A hardened drive pin, 5 mm m6, runs along a straight blind groove in an aluminium plate. On its own it would dig a line into the groove's side. Design the piece that goes between them.

The groove is 7 wide, 3.5 deep and 35.7 long, with 1.7 radii in its corners, a 0.3 chamfer round its mouth and a hard anodised surface. The pin travels 26.3 mm. At its ends it stands 4.4 and 5.0 mm from the groove's end walls. Its tip stops 0.4 short of the groove's floor. A moving lever, with the pin in its 5.2 wide slot, passes 0.15 above the plate's face, so nothing may stand out of the groove.

The pin presses sideways with up to 950 N, but only at the very end of its travel, and part of that goes elsewhere. There is moly grease, with some dirt. Each gripper takes two, so 2,400 a year.

A flat-sided block spreads the pin's load along the groove. At 7.5 long it stays 0.65 and 1.25 clear of the end walls. The corners are cut back by 1 mm because the groove's corners are round.

With the chamfers on the block and at the groove's mouth, that leaves sides of 5.5 by 2.9 in contact, or 5.5 by 2.55 once the block has crept out to the lever. If the block took all 950 N it would see 60 MPa, or 68 MPa there. This comes only at the end of the stroke, where it hardly moves, so phosphor bronze with grease is my choice against the anodised wall.

It is 6.95 wide for 0.05 of play and 3.3 thick, so on the groove's floor it lies 0.2 below the plate's face. The 5.03 bore slips over the pin. The groove keeps the block from turning. Along the pin it is free, and it can creep 0.15 out of the groove before the lever stops it. That is 0.15 more than the brief allows. The block is too wide to enter the lever's slot and only rubs on the greased lever, but as drawn it misses the brief here. To change that, the 5.03 bore must stop 0.3 short of the block's floor side, with a 2.5 hole through the rest. The pin's tip, 0.4 from the groove's floor, then stops the block after 0.1 of creep, still 0.1 below the plate's face. The tip's 0.4 must hold within 0.1 for this, and dowel pins vary more than that in length, so they have to be measured and picked.

Flats and bore are milled in one set-up on the end of a square bar, which keeps them true to each other, and the piece is then faced to thickness.

CAD program (CadQuery, mm):

```python
"""Slide bush."""

import cadquery as cq

LEAD_IN = 0.3
PIN_D = 5
PIN_RUN = 0.03
SLIDE_L, SLIDE_W, SLIDE_PLAY, SLIDE_T, SLIDE_CORNER = 7.5, 7, 0.05, 3.3, 1

bush = (
    cq.Workplane("XY")
    .rect(SLIDE_L, SLIDE_W - SLIDE_PLAY)
    .extrude(SLIDE_T)
    .edges("|Z")
    .chamfer(SLIDE_CORNER)
    .faces("<Z")
    .edges()
    .chamfer(LEAD_IN)
    .faces(">Z")
    .workplane(origin=(0, 0, SLIDE_T))
    .cskHole(PIN_D + PIN_RUN, PIN_D + PIN_RUN + 2 * LEAD_IN, 90)
)

result = bush
```
